- Closes the warm end of a refrigerator's hollow piston and joins it to the drive rod.
- Datum: the piston's top rim, 62.6 mm across, which is the root of the seal's groove; below the groove the piston is 69.6 mm across. The piston has a 56 x 1.5 mm female thread, 13 mm deep, and runs in a 70 mm bore.
- The cap also shuts in a sliding seal that lies in an open groove just below the datum.
- Under it, from -10 mm down, is a 54 mm stack of screens that all the helium must enter evenly.
- Rod: 11.94 mm across, ending at +5 mm, with a 4.1 mm cross hole at +11 mm for a 4 x 20 mm pin. The piston must be free to centre itself on the rod.
- Force between rod and piston: up to 140 N each way, 72 times a minute.
- At the top of the stroke the roof is at +7 mm, with a recess 24 mm across to +20 mm.
- Room temperature; 300 a year.

Here the piston is warm, so a metal that conducts heat does no harm. Aluminium is light and gives the pin a firm seat. I turn it from bar, then drill it.

The rim is 69.2 mm across and 6 mm thick, 1 mm short of the roof. It covers the seal's groove without touching the bore. Below it, a threaded plug 10 mm long holds the cap in the piston, with an undercut so that the rim seats fully.

A 22 mm boss rises to 17 mm inside the recess. Its 12.3 mm hole leaves the rod 0.36 mm of play along the pin. Across the pin the rod's 4.1 mm hole leaves 0.1 mm, and the piston can also swing on the pin, so it finds its own centre. The pin bears on 3.85 mm of aluminium each side: 140 / (2 × 4 × 3.85) = 4.5 MPa.

Gas passes four 4 mm holes on a 36 mm circle, outside the boss. A recess underneath, 46 mm across and 2 mm deep, spreads it over the screens.

CAD program (build123d, mm):

```python
"""Displacer cap."""

from math import cos, radians, sin
from build123d import *

DISP_1_D = 69.6
CROWN_T, CROWN_THREAD, CROWN_L, CROWN_BOSS, CROWN_H, CROWN_PIN_Z, CROWN_PCD = 6, (56, 1.5), 10, 22, 17, 11, 36
PLENUM_D = 46
GAS_HOLE = 4
ROD_PIN = (4, 20)
ROD_D = 12
ROD_END = 6


def circle(pcd, angles):
    return [(pcd / 2 * cos(radians(a)), pcd / 2 * sin(radians(a))) for a in angles]


DIAGONAL = range(45, 360, 90)
CROWN_AT = circle(CROWN_PCD, DIAGONAL)
RIGHT = Rot(0, 90, 0)


def disc(d, z0, z1, mode=Mode.ADD):
    with Locations((0, 0, (z0 + z1) / 2)):
        Cylinder(d / 2, abs(z1 - z0), mode=mode)


def bore(d, z0, z1, at=((0, 0),)):
    with Locations(*at):
        disc(d, z0, z1, Mode.SUBTRACT)


def cross_hole(d, z, start, end, angles=(0,)):
    bore(d, start, end, [Pos(0, 0, z) * Rot(0, 0, a) * RIGHT for a in angles])


def bevel(part, size, *rims):
    """Chamfers the round edges given as (diameter, z)."""
    chamfer([e for e in part.edges().filter_by(GeomType.CIRCLE) for d, z in rims
             if abs(e.radius - d / 2) + (e.arc_center - Vector(0, 0, z)).length < 0.001], size)


def turned(*points, mode=Mode.ADD):
    """Revolves a half section of (diameter, z) points."""
    with BuildSketch(Plane.XZ, mode=Mode.PRIVATE) as half:
        Polygon(*[(d / 2, z) for d, z in points], align=None)
    add(revolve(half.sketch, Axis.Z, mode=Mode.PRIVATE), mode=mode)


def groove(d, z0, z1):
    turned((d, z0), (d + 12, z0), (d + 12, z1), (d, z1), mode=Mode.SUBTRACT)


with BuildPart() as p:
    disc(DISP_1_D - 0.4, 0, CROWN_T)
    disc(CROWN_BOSS, 0, CROWN_H)
    disc(CROWN_THREAD[0], -CROWN_L, 0)
    groove(CROWN_THREAD[0] - 2.4, -3, 0)
    bevel(p, 1, (CROWN_THREAD[0], -CROWN_L), (CROWN_BOSS, CROWN_H))
    bore(PLENUM_D, -CROWN_L, 2 - CROWN_L)
    bore(ROD_D + 0.3, CROWN_PIN_Z - ROD_END - 1, CROWN_H)
    bore(GAS_HOLE, -CROWN_L, CROWN_T, CROWN_AT)
    cross_hole(ROD_PIN[0], CROWN_PIN_Z, -CROWN_BOSS, CROWN_BOSS)

result = p.part
```
